- **Job:** hold 50 ml of sample in a lidded laboratory crucible, with at least 3 mm left below the brim. The residue must be visible from outside.
- **Datum:** centre of the base.
- **Lid, above:** loose, 14 g. Its underside is flat out to 46 mm diameter, then turns through R1.5 into a skirt of 49 +0.8/-0 mm bore, reaching 5.5 mm below the rim. Any lid must fit, with at least 1 mm of play on diameter.
- **Below:** a flat furnace plate or balance pan, without rocking; or a burner triangle whose opening takes a 42 mm circle.
- **Limits:** rim no higher than 53 mm; mass up to 40 g.
- **Load:** 50 N down on the rim, cold.
- **Environment:** 1000 °C, then room air; hydrochloric, nitric and sulfuric acid.
- **Supply:** 3,000 a year from a glass shop with lathes and torches, without moulds.

Clear walls, 1000 °C and sudden cooling point to quartz glass. With no moulds, the cup is worked on a glass lathe from 48 x 2 mm tube.

The upper wall stays straight at 48 +0/-0.8 mm, which leaves 1 mm or more inside any skirt. Below it the wall tapers at 13° a side to a 36 mm base, so a 42 mm triangle catches it about 13 mm up. Tapering the full height would leave only about 41 ml; this form holds 59 ml at 46.5 mm high, with 50 ml standing 5.8 mm below the rim.

The rim is R1.5 outside and R0.5 inside. Its crown lies on a 45 mm circle and stays on the lid's flat until the skirt touches.

The floor rises 0.4 mm within a 19 mm circle, so the cup stands on an outer band. The heel is rounded R2 inside for cleaning. At 2 mm wall it weighs about 31 g.

The part in CadQuery (millimetres):

```python
"""Cup. Origin: the middle of the base."""

from math import cos, radians, sin, sqrt, tan
import cadquery as cq

CUP_D = 48
CUP_H = 46.5  # the rim lies under the lid
WALL = 2
RIM_R = 1.5  # the rim's outer edge, up to its crown
SHOULDER_Z = 26
SHOULDER_R = 40
TAPER = 13  # degrees a side, down to a base of 36
HEEL_R = 3
INSIDE_R = 2  # inside the heel
DISH_D = 19  # the floor rises slightly where the tube is closed, so the cup doesn't rock
DISH_H = 0.4
DISH_R = ((DISH_D / 2) ** 2 + DISH_H**2) / (2 * DISH_H)
DISH_MID = (DISH_D / 4, DISH_H - DISH_R + sqrt(DISH_R**2 - (DISH_D / 4) ** 2))
SLOPE = tan(radians(TAPER))
HEEL = (CUP_D / 2 - SHOULDER_Z * SLOPE, 0)
SHOULDER = (CUP_D / 2, SHOULDER_Z)
HEEL_IN = (HEEL[0] + WALL * SLOPE - WALL / cos(radians(TAPER)), WALL)
SHOULDER_IN = (CUP_D / 2 - WALL, SHOULDER_Z + WALL * tan(radians(TAPER / 2)))
CROWN_R = CUP_D / 2 - RIM_R


def corner(point, radius, before, after):
    """Lower and upper ends of a corner's fillet; the sides' angles are from the horizontal."""
    length = radius * tan(radians((after - before) / 2))
    a, b = radians(before), radians(after)
    return (
        (point[0] - length * cos(a), point[1] - length * sin(a)),
        (point[0] + length * cos(b), point[1] + length * sin(b)),
    )


heel = corner(HEEL, HEEL_R, 0, 90 - TAPER)
heel_in = corner(HEEL_IN, INSIDE_R, 0, 90 - TAPER)
shoulder = corner(SHOULDER, SHOULDER_R, 90 - TAPER, 90)
shoulder_in = corner(SHOULDER_IN, SHOULDER_R - WALL, 90 - TAPER, 90)

result = (
    cq.Workplane("XZ")
    .moveTo(0, DISH_H)
    .threePointArc(DISH_MID, (DISH_D / 2, 0))
    # outside
    .lineTo(*heel[0])
    .tangentArcPoint(heel[1], relative=False)
    .lineTo(*shoulder[0])
    .tangentArcPoint(shoulder[1], relative=False)
    .lineTo(CUP_D / 2, CUP_H - RIM_R)
    # fire-polished rim
    .tangentArcPoint((CROWN_R, CUP_H), relative=False)
    .tangentArcPoint((CUP_D / 2 - WALL, CUP_H - (WALL - RIM_R)), relative=False)
    # inside
    .lineTo(*shoulder_in[1])
    .tangentArcPoint(shoulder_in[0], relative=False)
    .lineTo(*heel_in[1])
    .tangentArcPoint(heel_in[0], relative=False)
    .lineTo(DISH_D / 2, WALL)
    .threePointArc((DISH_MID[0], WALL + DISH_MID[1]), (0, WALL + DISH_H))
    .close()
    .revolve(360, (0, 0, 0), (0, 1, 0))
)
```
